- Stops a 100 N pull on a pool robot's cable from reaching the plug, and squeezes a rubber grommet shut.
- Datum: cable axis, z = 0 on the lower end of the cover's grommet socket, z up, x rearward.
- Cable: 8 mm, plugs already on, so it can't be threaded through. A steel stop, 14 mm across, is crimped on below this part.
- Cover: socket 24.5 mm inside; bosses for 2.9 mm screws at x = ±16. The grommet is EPDM, 24 mm across, with a body 14.6 mm long that stands 1.6 mm proud of the socket.
- The cover is screwed down only at its rear, 34 mm behind the cable.
- Shell: ledge underside at z = 6.6, its edge at x = -21; a wall at x = -23.6.
- Wet, 40,000 a year.

With both plugs on the cable, the clamp has to go on from the side, so it has an open slot 8.4 mm wide. The 14 mm stop can't pass it and bears on the plate round it.

A pull would lift the cover's front edge, since the cover is only held at the rear. So the clamp has a nose, 14 mm wide, that rises 6.4 mm and hooks 2.1 mm under the shell's ledge. By levers about the cover's screws the nose takes 100 x 34 / 56 = 61 N, and the shell holds the pull. At 6.6 mm the nose would reach exactly to the ledge's underside, and with the least error in moulding it would bind as the cover slides forward. At 6.4 mm it has 0.2 mm of play.

The plate is 6 mm thick. At the front screw the nose's load acts on a 6 mm lever across 17.7 mm of width: 366 N mm / 106 mm³, about 3.5 MPa. Glass-filled PP carries that without creeping much, and moulds as a nearly flat plate, though 6 mm takes about twice as long to cool as 4 mm. The same plate covers the socket and presses the grommet home when its two screws are driven.

The plate is weakest behind the slot, where only 10.3 mm of it joins the two halves: 10.3 x 6² / 6 = 61.8 mm³. Under the pull, the rear boss bears down with 61 N at 16 mm, and half the stop pushes up with 50 N at 3.6 mm. That leaves 800 N mm, or 13 MPa, which glass-filled PP stands for as long as a tug lasts. The grommet bends the plate the other way, and all the time. If its rubber is about 60 Shore A, it pushes with 402 mm² x 3.6 MPa x 1.6 / 14.6 = 160 N, as long as its sides are free to bulge. Each half takes 80 N, 10.5 mm inside its screw: 840 N mm, or 14 MPa, and this PP bears 15 MPa or so for years. A plate 4 mm thick has only 27.5 mm³ there: it would stand at 31 MPa, about twice what the PP bears, and would sag and ease the grommet. The thicker plate needs the stop 2 mm lower, with its top 6 mm below the end of the socket, which is asked of the cable's designer. The two 13 mm screws still go 7 mm into the cover's bosses.

The push may well be higher, since the socket soon stops the bulging: 402 x 14.6 = 5870 mm³ of rubber must go into 421 x 13 = 5470 mm³, and the rest has to squeeze out at the ends. Behind the slot, the plate bears 2 x 15 x 61.8 / 10.5 = 177 N for years. So the push must still be measured, with a grommet pressed 1.6 mm into its socket, before the mould is cut. If it is over 177 N, the grommet needs a softer rubber.

The part in CadQuery (millimetres):

```python
"""Cable clamp. Slips onto the cable from the side, over the stop that is crimped there. Its nose hooks under the shell's rim, which takes the pull."""

import cadquery as cq

SIDES = (-1, 1)
DRAFT = 0.6
WALL = 2.4  # shells and covers
SMALL, MEDIUM, LARGE = 2.9, 3.5, 4.2
CLEAR = {SMALL: 3.3, MEDIUM: 3.9, LARGE: 4.6}

HANDLE_BACK = 20
CABLE_AT, CABLE_D = (46, -70), 8
CLAMP_SCREW = 16
CLAMP_DROP = 9
CLAMP_THICK = 6  # the slot leaves only 10.3 of width behind it, which bears the grommet's push

nose = HANDLE_BACK + WALL + 0.5 - CABLE_AT[0]

plate = cq.Workplane("XY").slot2D(2 * CLAMP_SCREW + 9, 29).extrude(-CLAMP_THICK, taper=DRAFT)
tongue = cq.Workplane("XY").moveTo((nose - 12) / 2, 0).rect(-12 - nose, 14).extrude(-CLAMP_THICK, taper=DRAFT)
hook = (
    cq.Workplane("XY")
    .moveTo(nose + 3.2 / 2, 0)
    .rect(3.2, 14)
    .extrude(CLAMP_DROP - WALL - 0.2, taper=DRAFT)  # the nose has 0.2 of play under the rim
)

# The cable's slot, open to the side
slot_width = CABLE_D + 2 * 0.2
slot_start, slot_end = -slot_width / 2, 20 + 0.2
slot_profile = (
    cq.Sketch()
    .rect(slot_width, slot_end - slot_start)
    .vertices()
    .fillet(3.9 + 0.2)
    .reset()
    .moved(cq.Location(cq.Vector(0, (slot_start + slot_end) / 2, 0)))
)
cable_slot = cq.Workplane("XY").placeSketch(slot_profile).extrude(-CLAMP_THICK, taper=DRAFT)

result = (
    plate.union(tongue)
    .union(hook)
    .cut(cable_slot)
    .pushPoints([(side * CLAMP_SCREW, 0) for side in SIDES])
    .hole(CLEAR[SMALL])
)
```
